- Side wall of a cell culture chamber. It carries the shelves directly, without a rack.
- Datum: x from the chamber's middle, y back from the cabinet's front, z from the chamber's mid-height.
- Edges at y 5 and 508, z ±325, meeting floor, roof, back and gasket in the plane x 321.5.
- Four trays, 620 mm wide and 450 mm deep from y 35, with side rims 12 mm high. Heights set in 50 mm steps, z −229 to 271.
- Load: 91 N a tray, of which 21 N is the tray itself. Drawn 225 mm forward, it must not tip.
- Ten lugs, five a wall, carry the chamber (560 N). They need flat places outside: 18 mm high at z ±311 from y 41 to 70, and at z 0 and ±265 behind y 496.
- A foil heater with strips 10 mm high is stuck outside.
- 37 °C, 95 % humidity, wiped with 70 % ethanol.
- Used left and right, 6,000 a year.

Everything that holds a tray is pressed into one sheet of 0.8 mm stainless steel 304, so there is no rack to wash. The pattern is symmetrical front to back, so one pressing, turned round, makes both walls.

First a field of 430 × 609 mm is pressed 9.5 mm inward, to 2 mm from the trays. Eleven rests stand 10 mm further in and hold each tray by 8 mm a side. Without the field they would end at x 311.5 and miss the tray's edge at 310. The flat border takes seams and lugs.

The rests' tops slope 15°, which frees them from the die and sheds water.

A tray drawn halfway has its weight some 40 mm ahead of the rests. Three stoppers above each of the lower ten rests hold its rear down with 91 N × 40 / 176 = 21 N, shared by both walls. Their undersides rise at both ends, to lead the rim in. Between stoppers and rests, 15 mm lands take the heater's strips.

The top rest, at z 271, has one stopper above it, from z 286 to 301. Without it a tray drawn halfway there tips out, as nothing holds its 91 N × 40 mm = 3.6 N m. A field that ends at z 295 with an edge leaning 60°, like the other three, is flat only to z 276, too low for a stopper. So the upper edge leans 30° and stands at z 314 over the middle 230 mm of the wall's depth, which keeps the field flat to z 303 and leaves 8 mm of flat border for the roof's seam. Towards both ends it falls to z 286, and passes 5 mm below the lugs. This stopper holds a tray drawn up to 240 mm; beyond that, unlike on the lower rests, the hands must carry it.

The part in CadQuery (millimetres):

```python
"""Chamber side, drawn lying flat about the middle of its border's inner face: x along the chamber's depth, y up, z into the chamber."""

from math import cos, radians, tan
import cadquery as cq

S = 0.8
CH_D = 523
BACK_RIM = 20
WALL_H = 650
WALL_D = CH_D - BACK_RIM
FIELD, REST_PITCH, RESTS, FIRST_REST, REST_SLOPE = 9.5, 50, 11, -229, 15
STOPPERS, STOPPER_L, STOPPER_RAMP = (-120, 0, 120), 100, (25, 7)   # the underside rises at both ends: run and rise
FIELD_RAMP = (100, 28)   # the field's upper edge falls at both ends, clear of the lugs: run and fall


def boss(length, height, depth, over, under, ends, r, off, ramp=None):
    """A ramped boss below y = 0; its faces lean from the pull by the angles over, under and ends, and lie off inside the wall's face."""
    in_over, in_under, in_ends = (off / cos(radians(a)) for a in (over, under, ends))
    over, under, ends = (tan(radians(a)) for a in (over, under, ends))
    top = depth - off
    low, high = -height + in_under, -in_over
    half = length / 2 - in_ends
    part = (
        cq.Workplane("YZ", origin=(-length, 0, 0))
        .polyline([(high + 2 * over, -2), (high - top * over, top), (low + top * under, top), (low - 2 * under, -2)])
        .close()
        .extrude(2 * length)
    )
    sides = (
        cq.Workplane("XZ", origin=(0, 10, 0))
        .polyline([(-half - 2 * ends, -2), (half + 2 * ends, -2), (half - top * ends, top), (top * ends - half, top)])
        .close()
        .extrude(height + 20)
    )
    part = part.intersect(sides)
    if ramp:
        run, rise = ramp
        for s in (-1, 1):
            plane = cq.Plane(origin=(s * (length / 2 - run), -height, 0), normal=(-s * rise / run, 1, -under))
            part = part.cut(cq.Workplane(plane).workplane(offset=off).rect(4 * length, 4 * length).extrude(-2 * height))
    return part.faces(">Z").edges().fillet(r - off)


def embossed(w, h, y, bosses, r, off):
    """The form of a pressed face: a block with bosses whose roots are blended."""
    form = cq.Workplane("XY", origin=(0, y, -off)).rect(w, h).extrude(-30)
    for b in bosses:
        form = form.union(b)
    face = form.faces("|Z").filter(lambda f: len(f.innerWires()) > 0).val()
    roots = [edge for root in face.innerWires() for edge in root.Edges()]
    return form.newObject(roots).fillet(r + off)


def stopper(x, off):
    """A stopper, 20 below the height of the next rest."""
    return boss(STOPPER_L, 15, 6, 35, 25, 65, 2.8, off, STOPPER_RAMP).translate((x, -20, 0))


def course(stoppers):
    """One pitch of the wall: a tray rest, and under it the stoppers that keep the next tray from tipping; their ramps lead a tipped tray down."""
    face, back = (embossed(384, REST_PITCH, -21, [boss(370, 17, 10, REST_SLOPE, 35, 45, 2.8, off),
                                                  *(stopper(x, off) for x in stoppers)], 1.6, off) for off in (0, S))
    return face.cut(back)


# the field is a boss turned upside down, so that its ramps lie at the top
face, back = (embossed(WALL_D, WALL_H, 0, [boss(430, 609, FIELD, 60, 30, 60, 8, off, FIELD_RAMP).rotate((0, 0, 0), (0, 0, 1), 180).translate((0, -295, 0))], 4, off) for off in (0, S))
rests = [(0, FIRST_REST + k * REST_PITCH, FIELD) for k in range(RESTS)]
wall = face.cut(back)
wall = wall.cut(cq.Workplane("XY", origin=(0, 0, FIELD - 2)).rect(384, RESTS * REST_PITCH).extrude(4))
wall = wall.union(course([]).translate(rests[0]))
stopper_course = course(STOPPERS)
for rest in rests[1:]:
    wall = wall.union(stopper_course.translate(rest))

# the top tray's stopper has no rest above it
next_rest = FIRST_REST + RESTS * REST_PITCH
wall = wall.cut(cq.Workplane("XY", origin=(0, next_rest - 28, FIELD - 2)).rect(110, 20).extrude(4))
face, back = (embossed(110, 20, -28, [stopper(0, off)], 1.6, off) for off in (0, S))
wall = wall.union(face.cut(back).translate((0, next_rest, FIELD)))

result = wall
```
